An M12 bolt props up the rear of a work clamp and would otherwise drop into the table's T-slot. This piece gives it a footing.

- The slot's mouth is 20 wide, with lips 19 deep. The table bar is 80 wide.
- The bolt's end, 12 in diameter, presses down on the centre line of the slot with up to 11 kN.
- The clamp's underside may come as low as 10 above the table.
- It must slide along the slot by hand, yet not wander off it sideways when the bolt is turned.
- It lies loose among chips and coolant.
- Four per machine, 96 a year.

A plain turned button is enough: a head that spans the slot and a spigot that sits in it.

The head is 28 in diameter. Outside the 20 mm mouth it bears on two segments, about 108 mm² together, so 11 kN presses the lips with 102 MPa. C45 carries that. The head is 8 high, 2 under the lowest clamp.

The spigot is 19.5 in diameter and 8 long. It slides with 0.25 to spare each side, keeps the pad centred under the bolt and makes the middle 16 thick, where the bolt pushes between the lips. A 1 mm chamfer at its end helps it find the slot. Being round, the pad works at any angle.

It is turned from bar in two chuckings and zinc plated against the coolant.

The model, in build123d:

```python
"""Heel pad."""

from build123d import *

HEEL_PAD_D, HEEL_PAD_H, HEEL_SPIGOT_D, HEEL_SPIGOT_H = 28, 8, 19.5, 8


def outline(points, radii=()):
    """A polygon; radii: (corner, radius) for those of its corners that are round."""
    with BuildSketch() as sketch:
        Polygon(*points, align=None)
        for corner, radius in radii:
            fillet(sketch.vertices().sort_by_distance((*corner, 0))[0], radius)
    return sketch.sketch


def turned(*corners_, mode=Mode.ADD, arc=360):
    """Revolves corners given as (diameter, z) about z."""
    revolve(Plane.XZ * outline([(d / 2, z) for d, z in corners_]), Axis.Z, arc, mode=mode)


with BuildPart() as pad:
    turned((0, -HEEL_SPIGOT_H), (HEEL_SPIGOT_D - 2, -HEEL_SPIGOT_H), (HEEL_SPIGOT_D, 1 - HEEL_SPIGOT_H), (HEEL_SPIGOT_D, 0), (HEEL_PAD_D, 0), (HEEL_PAD_D, HEEL_PAD_H - 1), (HEEL_PAD_D - 2, HEEL_PAD_H), (0, HEEL_PAD_H))

result = pad.part
```
